Cross rib in a long, hollow wedge that carries a levelling blade under a tube. Six per machine, 24 a year.

Datum: tube axis; x forward, z up.

- Tube: 219 mm diameter.
- Front plate: its rear face runs from x −36, z −104 at the tube down to x −76, z −272.
- Back plate: its front face is upright at x −109.5 down to z −185, bends with 30 mm inner radius, and meets the front plate at its lower end.
- The rib is welded to the tube and the front plate; only the two outermost are welded to the back plate too. The long seams where tube and plates meet must pass it unbroken.
- The blade's push is 121 kN. A stump may put all of it on one rib.
- The back plate goes on last.
- The two outermost ribs close the wedge's ends against soil.

One rib may have to pass the whole 121 kN from the front plate to the tube, so thickness comes first. Near the tube the wedge is 74 mm wide, and a corner relief takes 10 of that. With 20 mm of S355, 64 × 20 = 1,280 mm² remain, and the mean shear is 95 MPa. At 10 mm it would be 190, close to yield in shear.

That is shear alone. A push at the blade's tip acts 226 mm below this section and also bends it with 27 kNm, which would put some 2,000 MPa on the rib by itself. The front and back plates must carry that as the wedge's flanges; this sum doesn't prove that they do, and the whole wedge must be worked out for it before the rib is made.

The neighbours give the outline: a hollow for the tube, a straight front edge and a rear edge with the bend's 30 mm radius. The top ends 40 mm below the tube's axis.

My own part is the corners. A relief of 10 mm radius at the tube lets the front plate's seam run past. The lower tip is cut off 10 mm back along both edges, which leaves a gap 6 mm wide. Cut 30 mm back, it would leave 18 mm, too wide to close with weld alone at the wedge's ends. Inside the wedge, the rib's fillets on the front plate stop 30 mm short of the point, so that they don't hold the back plate off.

At the wedge's ends, soil could enter by the cut tip, by the relief, and by a slit up to 8 mm wide between tube and back plate above the rib's top. On the two outermost ribs all three are therefore filled with weld. The relief is filled from inside, after the front plate's seam is run and before the back plate goes on. The last 30 mm of the tip and the slit are welded shut from outside, once the back plate's long seams are run.

It is cut by laser and tumbled. It needs no holes and no machining.

The part in CadQuery (millimetres):

```python
"""Holder rib, drawn from the side: X forward, Y up (the brief's z), thickness along Z. The tube's axis is at X 4095, Y 585.
In the names, the spine is the tube and the holder is the front plate."""

import cadquery as cq
from math import asin, atan2, cos, degrees, dist, radians, sin, sqrt


def polar(p, length, angle):
    return p[0] + length * cos(radians(angle)), p[1] + length * sin(radians(angle))


def heading(p, q):
    return degrees(atan2(q[1] - p[1], q[0] - p[0]))


CHASSIS = 20
SNIPE = 10  # the relief's radius, and how far the tip is cut back; on the two outermost ribs weld fills both
SPINE = (4095, 585)
SPINE_D = 219
SPINE_NOTCH = 40
BLADE_TIP = (4025, 255)
BLADE_WAY = heading(BLADE_TIP, SPINE) - degrees(asin(CHASSIS / 2 / dist(BLADE_TIP, SPINE)))  # the holder points at the spine's axis


def on_blade(u, v=0):
    """u runs up the blade's rear face from its tip, v square to it toward the rear."""
    return polar(polar(BLADE_TIP, u, BLADE_WAY), v, BLADE_WAY + 90)


HOLDER_U = (45, sqrt(dist(BLADE_TIP, SPINE) ** 2 - (CHASSIS / 2) ** 2) - SPINE_D / 2)
BACK_X, BACK_Z, BACK_BEND = SPINE[0] - SPINE_D / 2, (400, 480, 660), 30  # BACK_Z: the back plate's knee, a height not used here, and the plate's top
BACK_PATH = [on_blade(HOLDER_U[0] + 10, CHASSIS), (BACK_X, BACK_Z[0]), (BACK_X, BACK_Z[2])]

(foot, knee, _), top, corner = BACK_PATH, SPINE[1] - SPINE_NOTCH, on_blade(HOLDER_U[1], CHASSIS)

# it hands the blade's push to the tube
part = (
    cq.Workplane("XY")
    .polyline([
        polar(foot, SNIPE, BLADE_WAY),
        polar(corner, 2 * SNIPE, BLADE_WAY),
        (SPINE[0], top),
        (BACK_X, top),
        knee,
        polar(foot, SNIPE, heading(foot, knee)),
    ])
    .close()
    .extrude(CHASSIS)
    .edges("|Z")
    .edges(cq.selectors.NearestToPointSelector((*knee, CHASSIS / 2)))
    .fillet(BACK_BEND)
    .cut(cq.Workplane("XY").moveTo(*SPINE).circle(SPINE_D / 2).extrude(CHASSIS))
    .cut(cq.Workplane("XY").moveTo(*corner).circle(SNIPE).extrude(CHASSIS))
)

result = part
```
